Each of a robot gripper's two fingers ends in a block that presses on the object, and it must hold pipes as well as flat things up to 2 kg. The finger swings about a pivot 24 mm from the plane where the jaws meet. From that pivot, two side plates with 28 mm between them have M3 screw holes at 79 mm along the finger and 11 mm towards the other jaw, and at 107.5 and 13 mm. The finger ends at 115 mm. Two rubber pads, each 28 x 22 x 3 mm, form the gripping face. A finger presses with up to 107 N, outdoors and in the wet. We need 60 blocks yearly.

Flat jaws on pivots open like scissors and squeeze a pipe out forwards. I give the block a vee, 8.4 mm deep at its rounded bottom, with flanks at 22°. The outer flank still leans inwards, or at least runs straight, until the finger has opened by 22°, so it keeps the pipe in.

The vee is 43 mm long, so each flank has 23 mm for its 22 mm pad. The face stands 3 mm short of the meeting plane, which leaves the pads' thickness. The block fills the 28 mm between the plates and ties them together, with M3 threads 8 mm deep from each side.

It is milled from 6061 bar and anodised. The back tapers towards the tip. A pocket of 20 x 14 mm in it takes off about 3 g at the far end of the arm, where weight costs most, and leaves at least 2.5 mm behind the vee.

CAD program (FreeCAD, mm):

```python
"""Finger tip. Its vee cradles round things, which flat jaws would squeeze out."""

import math
import FreeCAD as App
import Part
from FreeCAD import Vector

PITCH = {2: 0.4, 2.5: 0.45, 3: 0.5, 4: 0.7, 5: 0.8, 6: 0.75, 10: 1, 12: 1, 16: 1, 24: 1}
MODULE = 1.5
FINGER_L = 115
WORM_D = 18
JAW_TEETH = 20
JAW_GAP = (WORM_D + MODULE * JAW_TEETH) / 2
JAW_HALF = 14
PAD_T = 3
TIP_L = 43
JAW_VEE = 22

TIP_SCREWS = [(-11, 79), (-13, 107.5)]


def holes(shape, places, d, depth):
    for point, direction in places:
        shape = shape.cut(Part.makeCylinder(d / 2, depth, point, direction))
    return shape


def tapped(shape, places, size, depth):
    """A blind thread; its core hole goes three pitches deeper."""
    shape = holes(shape, places, size, depth)
    return holes(shape, places, round(size - PITCH[size], 2), depth + 3 * PITCH[size])


def prism(corners, z0, z1):
    """Extrudes a closed outline; a third number is that corner's own radius."""
    points = [Vector(c[0], c[1], z0) for c in corners]
    solid = Part.Face(Part.makePolygon(points + points[:1])).extrude(Vector(0, 0, z1 - z0))
    for x, y, *own in corners:
        if own:
            middle = Vector(x, y, (z0 + z1) / 2)
            edges = [e for e in solid.Edges if e.CenterOfMass.distanceToPoint(middle) < 1e-4]
            solid = solid.makeFillet(own[0], edges)
    return solid


PAD_FACE = PAD_T - JAW_GAP
VEE = (PAD_FACE + TIP_L / 2 * math.tan(math.radians(JAW_VEE)), FINGER_L - TIP_L / 2)

tip = prism([(PAD_FACE, FINGER_L - TIP_L), (-3, FINGER_L - TIP_L, 2), (-9, FINGER_L, 2), (PAD_FACE, FINGER_L), (*VEE, 3.2)], -JAW_HALF, JAW_HALF)

floor = VEE[0] + 2.5
pocket = Part.makeBox(-floor, 20, 14, Vector(floor, VEE[1] - 10, -7))
pocket = pocket.makeFillet(4, [e for e in pocket.Edges if e.BoundBox.XLength > 1])
tip = tip.cut(pocket)

seats = [(Vector(x, y, side * JAW_HALF), Vector(0, 0, -side)) for side in (1, -1) for x, y in TIP_SCREWS]
tip = tapped(tip, seats, 3, 8)

result = tip
Part.show(result)
```
